The lid closes the wheel side of a TT-pattern gear motor. It sits on the base at z = 0 and its flat outer face lies at z = 9.35, within 22.3 mm of height from x = -11.2. The base offers 1.5 mm pegs, 2 tall, at (-8.2, ±8.2) and pilot holes for 2 mm screws at (23, ±5.05). From the output axis at x = y = 0 the lid meets: a 7.05 mm journal with a 9 mm collar ending at z = 8, and the wheel's 8.6 mm hub from z = 10.35; a 2 mm pin at x = 11.25 that ends at z = 10; a gear on that pin whose end, at z = 8, carries a small gate mark; a motor can 20.1 by 15.1 mm from x = 26, with a 6.1 mm boss, 1.6 long, on its front, held by an elastic strap whose 4.8 mm wide window starts at x = 30.8 before it is stretched 0.6 mm forward; and M3 screws at (20.6, ±8.75), which clamp a flat 10 mm wide tab on the outside. The wheel and the last gear together load the journal with up to 14 N. 20,000 a year, indoors.

I mould it in ABS with a 1.2 mm wall. That wall is short for a bearing, so a 9.4 mm boss stands 0.5 mm proud round the bore and makes the journal's seat 1.4 mm long after its chamfer: 14 N / (7.05 x 1.4) = 1.4 MPa, which greased ABS carries at a wheel's slow speed, with wear to be tested.

The pin ends beyond the outer face, so a 4 mm stud, 2 mm high, covers it and gives it about 1 mm of seat. Round the pin, inside, a relief 4 mm across and 0.4 deep keeps the gear's gate mark from rubbing.

The clamped tab lies over the case screws, so their heads sink 1.8 mm into counterbores, with the wall thickened behind them. Small blind holes thin the heavy corners behind the M3 holes. The rear forms half of the motor's cradle, with a hook for the strap.

The part in CadQuery (millimetres):

```python
"""Gearbox lid."""

import cadquery as cq

SIDES = (-1, 1)  # toward -y, toward +y
DRAFT = 1
TAPPER_CLEAR = 2.2
BOX_H, BOX_W, BOX_FRONT, BOX_REAR, BOX_WALL, BOX_CORNER = 22.3, 18.7, -11.2, 26, 1.2, 4
CRADLE_W, CRADLE_END = 17.3, 37.4
MOUNT_X, MOUNT_Y, MOUNT_HOLE = 20.6, 8.75, 3.2  # the TT's 3 mm holes, opened to clear M3 as moulded
CASE_SCREW_X = 23
CASE_SCREW_Y = 5.05
CASE_SCREW_SINK = 1.8
CASE_PEG_X, CASE_PEG_Y, CASE_PEG_D, CASE_PEG_H = -8.2, 8.2, 1.5, 2
POST_BLOCK = 9
HOOK_X, HOOK_L, HOOK_W, HOOK_TOP = 31.5, 2.6, 4.4, 10.6
STUD_D, STUD_H = 4, 2
CORING_X, CORING_D, CORING_DEPTH = 24, 1.6, 3  # a blind hole behind each mounting hole thins the lid's corner
FLOOR = BOX_W / 2 - BOX_WALL
BEARING_D, THRUST_D = 7.2, 9
PIN_SEAT = 0.06
PIN_D = 2
PIN_L = 18
PIN_FOOT = -8
MODULE = 0.5
SMALL = (9, 0.4, 0.8)
OUTPUT = (36, -0.4, 1)
PIN_X = MODULE * (SMALL[0] + OUTPUT[0]) / 2
GATE_ROOM_D = 4
GATE_ROOM = 0.4
CAN_D = 20.1
CAN_FLATS = 15.1
CAN_L = 20
MOTOR_BOSS_D = 6.1
MOTOR_BOSS_H = 1.6


def both(*spots):
    """Each spot at -y and at +y."""
    return [(x, side * y) for x, y in spots for side in SIDES]


def cones(spots, z, bottom, top, height):
    """A cone on each spot, from z upward, given by its radii."""
    cone = cq.Solid.makeCone(bottom, top, height)
    return cq.Workplane(origin=(0, 0, z)).pushPoints(spots).eachpoint(lambda loc: cone.moved(loc), True)


def flatted(diameter, flats):
    """A circle with two flats that face +y and -y."""
    return cq.Sketch().circle(diameter / 2).rect(diameter + 1, flats, mode="i")


def gate_room():
    """A shallow recess round a bore, from z = 0 toward +z, with the lead-in for the pin at its floor."""
    return (
        cq.Workplane()
        .circle(GATE_ROOM_D / 2)
        .extrude(GATE_ROOM)
        .union(cones([(0, 0)], GATE_ROOM, PIN_D / 2 + 0.3, PIN_D / 2 - 0.1, 0.4))
    )


def gearbox_plan(inset):
    """The gear case at its parting, inset from the outside."""
    return (
        cq.Sketch()
        .push([((BOX_FRONT + BOX_REAR) / 2, 0)])
        .rect(BOX_REAR - BOX_FRONT - 2 * inset, BOX_H - 2 * inset)
        .reset()
        .vertices("<X")
        .fillet(BOX_CORNER - inset)
        .reset()
    )


def motor_pocket():
    """The can's seat; its front leans with the draft of the bulkhead."""
    drafted = (
        cq.Workplane(origin=(BOX_REAR - 0.1 + 1.5 * CAN_L, 0, 0))
        .rect(3 * CAN_L, 2 * CAN_D)
        .extrude(BOX_W, taper=0.75 * DRAFT)
    )
    return (
        cq.Workplane("YZ", origin=(BOX_REAR - 1, 0, 0))
        .placeSketch(flatted(CAN_D + 0.1, CAN_FLATS + 0.1))
        .extrude(2 * CAN_L)
        .intersect(drafted)
    )


def gearbox_half():
    """What base and lid share; it stands on the parting and closes toward +z."""
    half = (
        cq.Workplane()
        .placeSketch(gearbox_plan(0))
        .extrude(BOX_W / 2, taper=DRAFT)
        .faces(">Z")
        .edges()
        .fillet(0.5)
    )
    cradle = (
        cq.Workplane("YZ", origin=(BOX_REAR - 1, 0, 0))
        .placeSketch(flatted(BOX_H - 0.1, CRADLE_W))
        .extrude(CRADLE_END - BOX_REAR + 1)
        .intersect(cq.Workplane().rect(2 * CRADLE_END, 2 * BOX_H).extrude(BOX_W, taper=DRAFT))
    )
    hook = (
        cq.Workplane(origin=(HOOK_X, 0, CRADLE_W / 2))
        .rect(HOOK_L, HOOK_W)
        .extrude(HOOK_TOP - CRADLE_W / 2, taper=DRAFT)
        .faces(">Z")
        .edges(">X")
        .chamfer(1.3)  # lead-in for the strap
    )
    half = half.union(cradle).union(hook)

    # the gears' room, less the posts for pegs, bolts and screws
    room = (
        cq.Workplane()
        .placeSketch(gearbox_plan(BOX_WALL))
        .extrude(FLOOR, taper=DRAFT)
        .faces(">Z")
        .edges()
        .fillet(BOX_WALL / 2)
    )
    for (x, y), r, reach in (((CASE_PEG_X, CASE_PEG_Y), 1.8, -1), ((MOUNT_X, MOUNT_Y), 2.6, 1), ((CASE_SCREW_X, CASE_SCREW_Y), 2.1, 1)):
        block = cq.Sketch().rect(POST_BLOCK, POST_BLOCK).vertices().fillet(r).reset()
        posts = (
            cq.Workplane()
            .pushPoints(both((x + reach * (POST_BLOCK / 2 - r), y + POST_BLOCK / 2 - r)))
            .placeSketch(block)
            .extrude(FLOOR + 0.5, taper=-DRAFT * 0.6)
        )
        room = room.cut(posts)

    motor_boss = (
        cq.Workplane("YZ", origin=(BOX_REAR, 0, 0))
        .circle(MOTOR_BOSS_D / 2 + 0.05)
        .extrude(MOTOR_BOSS_H + 0.5, both=True)
    )
    half = half.cut(room).cut(motor_pocket()).cut(motor_boss)

    thrust = cq.Workplane(origin=(0, 0, FLOOR)).circle(THRUST_D / 2 + 0.2).extrude(BOX_WALL + 0.5)
    return (
        half.union(thrust)
        .cut(cq.Workplane().circle(BEARING_D / 2).extrude(BOX_W))
        .edges("%CIRCLE")
        .edges(cq.selectors.NearestToPointSelector((0, 0, FLOOR)))
        .chamfer(0.3)
        .cut(cones(both((MOUNT_X, MOUNT_Y)), 0, MOUNT_HOLE / 2 + 0.085, MOUNT_HOLE / 2, BOX_W / 2))
    )


# backs the screw heads
backing = cq.Workplane(origin=(BOX_REAR - BOX_WALL / 2, 0, FLOOR + 0.2)).box(
    BOX_REAR - CASE_SCREW_X + 2, 2 * CASE_SCREW_Y, CASE_SCREW_SINK, centered=(False, True, False)
).translate((-(BOX_REAR - CASE_SCREW_X + 2), 0, -CASE_SCREW_SINK))
stud = cones([(PIN_X, 0)], BOX_W / 2, STUD_D / 2 + 0.05, STUD_D / 2, STUD_H)
pin_bore = (
    cq.Workplane(origin=(PIN_X, 0, FLOOR))
    .circle((PIN_D + PIN_SEAT) / 2)
    .extrude(PIN_FOOT + PIN_L - FLOOR + 0.2)
)
peg_holes = (
    cq.Workplane()
    .pushPoints(both((CASE_PEG_X, CASE_PEG_Y)))
    .circle(CASE_PEG_D / 2 + 0.05)
    .extrude(CASE_PEG_H + 0.5)
)
screws = both((CASE_SCREW_X, CASE_SCREW_Y))
screw_heads = (
    cq.Workplane(origin=(0, 0, BOX_W / 2))
    .pushPoints(screws)
    .circle(1.97)
    .extrude(-CASE_SCREW_SINK)
)

lid = (
    gearbox_half()
    .union(backing)
    .union(stud)
    .cut(pin_bore)
    .cut(gate_room().translate((PIN_X, 0, FLOOR)))
    .cut(peg_holes)
    .cut(cones(screws, 0, TAPPER_CLEAR / 2 + 0.04, TAPPER_CLEAR / 2 - 0.05, BOX_W / 2))
    .cut(screw_heads)
    .cut(cones(both((CORING_X, MOUNT_Y)), BOX_W / 2 - CORING_DEPTH, CORING_D / 2 - 0.05, CORING_D / 2, CORING_DEPTH))
)

result = lid
```
